An underwater vehicle for 150 m depth needs about 75 N of net lift in fresh water from one body on its deck, and it must not trap air in any attitude. From the centre of the deck's top, x forward: side plates stand at y = ±225 and end 76 mm up with 55 mm corner radii, the deck is 590 mm long, four 10 mm hexagon posts 60 mm high with M6 threads stand at (±168, ±115), 108 mm ducts rise 24 mm at (0, ±173), and a cable post with a 56 mm flange 12 mm high stands at (−200, 0), where a 40 mm plug must pass. A camera head 96 mm wide swings at the bow, its lead from x = 105 forward; its supports fill x = 180 to 250, out to y = ±90 and 53 mm up, and screw heads stand 8 mm high at (±86, ±72); build 30 a year.

Thirty a year don't pay for a mould, so I rout a block of 400 kg/m³ foam from both sides, then seal and paint it. It fills the space between the side plates with 1 mm to spare at each, and follows their 55 mm corners.

A full block gives too much lift, so a hollow 36 mm deep is cut from below, which also clears the screw heads and the post's flange. About 12.8 litres remain: 12.8 x 0.6 x 9.81 = 75 N.

The hollow has one convex outline and runs into the bow notch, the duct bays and the 44 mm cable hole. Two 4 mm vents lead up into the after screw wells, so each corner of its roof has a way out for air. A recess 54 mm deep takes the camera's supports; rolled on its side without vents, it would hold up to 0.2 litres of air, 2 N of lift.

So 4 mm vents run up through the foam at the recess's outer corners, (172, ±96) and (244, ±96), and at the hollow's after end, (−232, 0), which lies 10 mm behind the cable hole. They break into the walls, so that on its side the recess keeps only a film about 1 mm deep: 1 x 86 x 54 mm is 0.005 litres.

Upside down, air must leave through the deck: with the stern high, the hollow's after end would otherwise keep about 0.1 litres under it. I ask the deck's designer for 4 mm holes below these five vents and below the two in the wells, save at (172, 96), where the 20 mm hole for the camera servo's lead already lets air out. I also ask that the deck's two 44 x 110 mm holes at (−255, ±115) be left out. They serve nothing under solid foam, and right way up its flat underside would shut 0.06 litres into each, as they are 12 mm deep. Until the deck is so changed, the need to trap no air is missed: some stays under the deck upside down, and in these two holes right way up.

Each fixing well is 16 mm deep, level with a post's top. The screw then clamps on steel and the foam isn't crushed; an 18 mm washer under its head laps the 12.5 mm hole and holds the float down.

CAD program (build123d, mm):

```python
"""Float."""

from math import hypot
from build123d import *

LENGTH, WIDTH, HEIGHT = 590, 480, 330
SIDE_T, PLATE_T = 15, 12
INNER = WIDTH / 2 - SIDE_T
SHOULDER_R = 55
DECK_Z = 242
DECK_TOP = DECK_Z + PLATE_T
SIDES = (-1, 1)
CORNERS = [(1, -1), (1, 1), (-1, -1), (-1, 1)]
FLOAT_H, FLOAT_HALF = HEIGHT - DECK_TOP, INNER - 1
NOTCH_W, NOTCH_X, NOTCH_R, LOBE_R = 100, 100, 20, 18
BAY_R, FLOAT_EDGE_R = 59, 5
WELL_X, WELL_Y, WELL_D, WELL_DEPTH = 168, 115, 24, 16
SPACER_L = FLOAT_H - WELL_DEPTH
FLOAT_BOLT_D = 12.5
HOLLOW_DEPTH, HOLLOW_R, HOLLOW_FRONT, HOLLOW_BACK = 36, 14, 120, -218
VENT_D, VENT_AT = 4, (-7, 7)  # in the floor of each after well
RECESS_X0, RECESS_X1, RECESS_W, RECESS_DEPTH = 165, 251, 196, 54  # takes the camera's cheeks and servo
PAD_X = 52
VERTICAL_Y = INNER - PAD_X
POST_X = -200
POST_HOLE = 44  # passes the cable's 40 mm plug, so that the float comes right off
DOWN = (Align.CENTER, Align.CENTER, Align.MAX)


def level(points, z):
    return [Pos(x, y, z) for x, y in points]


def holes(places, d, depth):
    with Locations(*places):
        Cylinder(d / 2, depth, align=DOWN, mode=Mode.SUBTRACT)


def rounded(points):
    """An outline through corners (x, y, radius)."""
    with BuildSketch() as shape:
        Polygon(*[p[:2] for p in points], align=None)
        for x, y, r in points:
            if r:
                fillet(shape.vertices().sort_by_distance((x, y, 0))[0], r)
    face = shape.sketch.faces()[0]
    return face if face.normal_at().Z > 0 else -face


def both_sides(points):
    """Corners on the +x side, completed by their mirror images."""
    return points + [(-x, y, r) for x, y, r in reversed(points)]


def notches():
    """The camera's notch and the bays of the two vertical thrusters."""
    with BuildSketch() as cuts:
        with Locations((NOTCH_X, 0)):
            RectangleRounded(LENGTH / 2, NOTCH_W, NOTCH_R, align=(Align.MIN, Align.CENTER))
        with Locations(*[(0, s * INNER) for s in SIDES]):
            SlotCenterToCenter(2 * PAD_X, 2 * BAY_R, rotation=90)
    return cuts.sketch


WELLS = [(sx * WELL_X, sy * WELL_Y) for sx, sy in CORNERS]
VENTS = [(x + VENT_AT[0], y + VENT_AT[1] * y / WELL_Y) for x, y in WELLS if x < 0]
# These break into the walls at the recess's outer corners and the hollow's after end; the deck needs holes below them, save at (172, 96)
THROUGH_VENTS = [(x, s * 96) for x in (172, 244) for s in SIDES] + [(-232, 0)]


def float_hollow():
    """One convex, free-flooding hollow with a way up at each corner (notch, bays, after wells, after end), so that air leaves it; upside down, the deck needs vent holes too"""
    port = [(HOLLOW_FRONT, NOTCH_W / 2), (0, VERTICAL_Y), (-WELL_X, WELL_Y)]
    with BuildSketch() as hollow:
        Polygon(*port, (HOLLOW_BACK, 0), *[(x, -y) for x, y in reversed(port)], align=None)
        offset(amount=HOLLOW_R)
    return hollow.sketch


def float_recess():
    with BuildSketch() as recess:
        with Locations((RECESS_X0, 0)):
            RectangleRounded(RECESS_X1 - RECESS_X0, RECESS_W, HOLLOW_R, align=(Align.MIN, Align.CENTER))
    return recess.sketch


with BuildPart() as block:
    with BuildSketch(Plane.XZ):
        add(rounded(both_sides([(LENGTH / 2, 0, 0), (LENGTH / 2, FLOAT_H, SHOULDER_R)])))
    extrude(amount=FLOAT_HALF, both=True)
    extrude(notches(), amount=FLOAT_H, mode=Mode.SUBTRACT)

    def on_skin(edge):
        p = edge.position_at(0.5)
        over = max(abs(p.X) - (LENGTH / 2 - SHOULDER_R), 0), max(p.Z - (FLOAT_H - SHOULDER_R), 0)
        return p.Z > 1 and abs(hypot(*over) - SHOULDER_R) < 0.01

    rim = [e for e in block.edges() if on_skin(e) and e.bounding_box().max.Y < NOTCH_W and e.bounding_box().min.Y > -NOTCH_W]
    fillet(rim, LOBE_R)
    sides = [e for e in block.edges() if on_skin(e) and min(abs(v.Y) for v in e.vertices()) > NOTCH_W]
    fillet(sides, FLOAT_EDGE_R)
    extrude(float_hollow(), amount=HOLLOW_DEPTH, mode=Mode.SUBTRACT)
    extrude(float_recess(), amount=RECESS_DEPTH, mode=Mode.SUBTRACT)
    holes(level(WELLS, FLOAT_H), WELL_D, WELL_DEPTH)
    holes(level(WELLS, FLOAT_H), FLOAT_BOLT_D, FLOAT_H)
    holes(level(VENTS, SPACER_L), VENT_D, SPACER_L - HOLLOW_DEPTH)
    holes(level(THROUGH_VENTS, FLOAT_H), VENT_D, FLOAT_H)
    holes([Pos(POST_X, 0, FLOAT_H)], POST_HOLE, FLOAT_H)

result = block.part
```
